At each end of two hoist rails, something must halt a laden hoist of 780 kg that arrives at 0.39 m/s, with the two rails sharing the blow. The rail is 80 × 80 × 5 mm steel tube with an open end; a rubber buffer, 40 mm across and 30 mm high, meets the stop 135 mm above the rail's underside. At one end of the line the buffer is mounted on the stop by its M8 × 8 stud, at the other it comes with the hoist, and one design should serve both. Allow for acid mist and 40 pieces a year.

The hoist brings 60 J, so each stop takes 30 J. If the rubber gives 12 mm, the force peaks at about 5 kN.

I saw the stop from 50 mm square S235 bar and weld it upright across the rail's open end. The face is wider than the buffer, and solid bar gives room for a blind M8 thread, 12 mm deep, with no nut behind. At the far end the thread simply stays empty.

Above the rail the lever is 55 mm: 275 N m on 20 800 mm³ is 13 MPa. The weld across the rail's top wall is worked harder. It holds 5 × 135 / 77.5 = 8.7 kN, or 58 MPa over 50 mm with a 3 mm throat.

The top is cut at 25°, so the face towards the hoist is 187 mm high and the back 163 mm. The pieces are tumbled and painted.

The part in build123d (millimetres):

```python
"""End stop."""

import math
from types import SimpleNamespace as Sizes
from build123d import *

EX, EY, EZ = Vector(1, 0, 0), Vector(0, 1, 0), Vector(0, 0, 1)
STANDING = (Align.CENTER, Align.CENTER, Align.MIN)
PITCH = {4: 0.7, 5: 0.8, 6: 1, 8: 1.25, 10: 1.5, 12: 1.75, 16: 2}


def flat_bar(w, h):
    return {"type": "rect", "w": w, "h": h}


RAIL_TOP = 1780
RAIL_W = 80
RAIL_UNDER = RAIL_TOP - RAIL_W
STOP_W, STOP_H, STOP_SLOPE = 50, 175, 25
STOP_BAR = flat_bar(STOP_W, STOP_W)
BUFFER_Z = 1835


def at(x, y, z, axis=EZ, across=None):
    """The place whose Z lies along axis and whose X lies along across."""
    if across is None:
        across = EY if abs(axis.X) > 0.99 else EX
    return Plane((x, y, z), x_dir=across, z_dir=axis).location


def rods(d, length, way, spots, mode=Mode.ADD):
    """Cylinders that start at the spots and run along way."""
    with Locations(*[at(*spot, way) for spot in spots]):
        Cylinder(d / 2, length, align=STANDING, mode=mode)


def holes(d, depth, way, spots):
    rods(d, depth, way, spots, Mode.SUBTRACT)


def blind_threads(d, depth, way, spots):
    """Tapped holes: the thread, three pitches of core hole beyond it, and the drill's point."""
    core, drilled = d - PITCH[d], depth + 3 * PITCH[d]
    holes(d, depth, way, spots)
    holes(core, drilled, way, spots)
    with Locations(*[at(*(Vector(spot) + way * drilled), way) for spot in spots]):
        Cone(core / 2, 0, 0.3 * core, align=STANDING, mode=Mode.SUBTRACT)


def section(stock):
    """The cross-section of a stock bar or tube."""
    s = Sizes(**stock)
    with BuildSketch() as shape:
        if s.type == "box":
            RectangleRounded(s.w, s.h, s.r)
            RectangleRounded(s.w - 2 * s.wall, s.h - 2 * s.wall, s.r - s.wall, mode=Mode.SUBTRACT)
        elif s.type == "tube":
            Circle(s.d / 2)
            Circle(s.d / 2 - s.wall, mode=Mode.SUBTRACT)
        elif s.type == "round":
            Circle(s.d / 2)
        elif s.type == "rect":
            Rectangle(s.w, s.h)
        elif s.type == "channel":
            Rectangle(s.w, s.h, align=(Align.CENTER, Align.MIN))
            with Locations((0, s.wall)):
                Rectangle(s.w - 2 * s.wall, s.h, align=(Align.CENTER, Align.MIN), mode=Mode.SUBTRACT)
        elif s.type == "angle":
            Polygon((0, 0), (s.w, 0), (s.w, s.wall), (s.wall, s.wall), (s.wall, s.h), (0, s.h), align=None)
        else:
            Polygon(*s.outline, align=None)
    return shape.sketch


def sawn(stock, length, start=0, end=0):
    """A length of stock along Z from 0, with its ends mitred about Y."""
    over = 2 * stock.get("w", 0)
    with BuildPart() as bar:
        extrude(Pos(0, 0, -over * bool(start)) * section(stock), length + over * (bool(start) + bool(end)), dir=EZ)
        for z, mitre, keep in ((0, start, Keep.TOP), (length, end, Keep.BOTTOM)):
            if mitre:
                split(bisect_by=Plane((0, 0, z), z_dir=(-math.tan(math.radians(mitre)), 0, 1)), keep=keep)
    return bar.part


with BuildPart() as piece:
    add(sawn(STOP_BAR, STOP_H, end=STOP_SLOPE))
    blind_threads(8, 12, -EX, [(STOP_W / 2, 0, BUFFER_Z - RAIL_UNDER)])

result = piece.part
```
